A small sprung pin sets the measuring force of a micrometer by clicking over ratchet teeth. Please design the pin.

It slides across the axis of a 6 mm stem, in a 2 mm blind hole. Distances are from the stem's axis, positive toward the teeth: the hole's floor is at -2.3 mm and its mouth at +3. On the floor stands a coil spring, 1.85 mm across. It is 3.0 mm long and gives 2.1 N when the pin is fully out; at 2.4 mm it gives 3.2 N.

The knob around the stem has six saw-tooth gaps. Fully out, the pin's tip reaches 3.7 mm; the teeth's tips are at 3.1 mm. One side of each gap is parallel to the pin, 0.765 mm from its centre line, and must drive without pushing it back. The other is 28 degrees from square to the pin and must push it in. It is greased and clicks several times per measurement, 200 measurements a day. 4,000 a year.

The spring takes up 3.0 mm from the floor, so a pin 3 mm long just reaches 3.7 mm.

It has two diameters. The body, 1.97 mm across and 2.1 mm long, slides in the 2 mm hole and covers the whole spring. The nose is 1.5 mm across and fits beside the steep side of the gap with 0.015 mm to spare. Even fully out, the shoulder between them lies 0.2 mm below the hole's mouth, so the teeth touch only the nose.

The nose's edge is rounded to 0.35 mm. The gentle flank bears on this round and pushes the pin back by 0.6 mm until the tooth passes. In the other direction the steep flank meets the nose's straight side and has nothing to lift it by, so it drives.

So many clicks wear a soft pin, so it is O1 tool steel, turned, hardened to 58 HRC and ground on the body.

The part in CadQuery (millimetres):

```python
"""Ratchet plunger. X points toward the teeth; x = 0 is the end on the spring, 0.7 mm from the stem's axis when the pin is fully out."""

import cadquery as cq

RUN = 0.03
PLUNGER_HOLE = 2
PLUNGER_L, PLUNGER_BODY, PLUNGER_NOSE_D, PLUNGER_EDGE = 3, 2.1, 1.5, 0.35


plunger = (
    cq.Workplane("YZ")
    .circle((PLUNGER_HOLE - RUN) / 2)
    .extrude(PLUNGER_BODY)
    .faces(">X")
    .workplane()
    .circle(PLUNGER_NOSE_D / 2)
    .extrude(PLUNGER_L - PLUNGER_BODY)
    .faces(">X")
    .edges()
    .fillet(PLUNGER_EDGE)
)

result = plunger
```
